At the back of a small floor toy, a plain wheel without a tyre turns together with its axle. Distances run inward from the axle's end, in mm.

- Axle: steel, 2.0 across, knurled to 2.14 between 0.5 and 5; its centre is 7.5 above the floor. The wheel is pushed on from the outside until it is flush with the axle's end.
- Bearing arch: its face lies at 5.7, and the wheel keeps the axle from wandering past it.
- Floor plate: a notch 16.4 long, centred on the axle, whose inner edge lies at 4.5. A narrower one, 5 long and also centred on the axle, runs on from there to the bearing arch.
- Load: about 0.8 N rolling, plus knocks when the toy is dropped or pushed by hand.
- Smooth floors, indoors.
- Quantity: 200,000 a year.

The axle's height makes the wheel 15 mm across, which leaves 0.7 mm at each end of the notch. The load is small, so toughness and the press fit decide the material. PP yields round a knurl and takes knocks without cracking.

The tread is 4 mm wide and stays clear of the notch's edge by 0.5 mm. A hub, 4.2 mm across, reaches 1.5 mm further in and ends 0.2 mm before the bearing arch. It alone rubs there, at a small radius. It also lengthens the 1.95 mm bore to 5.5 mm, enough to cover the knurl. The bore's inner end, which meets the axle first, is widened.

A solid disc 4 mm thick would cool slowly and sink. Six three-cornered holes leave spokes 2.8 mm wide and a rim of about 1 mm, and they are drafted so that the mould's pins pull out. Cooling time goes with the square of the thickness, so the spokes take about half as long as the solid disc and sink less. The edges are rounded by 0.6 mm for fingers and floors.

The model, in CadQuery:

```python
"""Rear wheel."""

import math
import cadquery as cq

DRAFT = 0.6  # degrees
PRESS_D = 1.95
REAR_D = 15
REAR_W = 4
REAR_HUB = 1.5

bore_d = PRESS_D

r = REAR_D / 2
wheel = (
    cq.Workplane("XY")
    .circle(r)
    .extrude(REAR_W, taper=DRAFT)
    .edges("%CIRCLE")
    .fillet(0.6)
)
hub = cq.Workplane("XY", origin=(0, 0, REAR_W)).circle(4.2 / 2).extrude(REAR_HUB, taper=DRAFT)
wheel = wheel.union(hub)

# three-cornered, between the spokes
corners = [
    (2.3 * math.cos(math.radians(a)), 2.3 * math.sin(math.radians(a))) for a in (180, 300, 60)
]
triangle = cq.Sketch().polygon(corners + corners[:1]).vertices().fillet(0.4)
hole = cq.Workplane("XY").placeSketch(triangle).extrude(REAR_W, taper=DRAFT)
holes = (
    cq.Workplane("XY")
    .polarArray(r - 2.4, 30, 360, 6)
    .eachpoint(lambda loc: hole.val().moved(loc))
)
wheel = wheel.cut(holes)

result = (
    wheel.faces(">Z")
    .workplane(origin=(0, 0, 0))
    .cskHole(bore_d, bore_d + 2 * 0.3, 90)
)
```
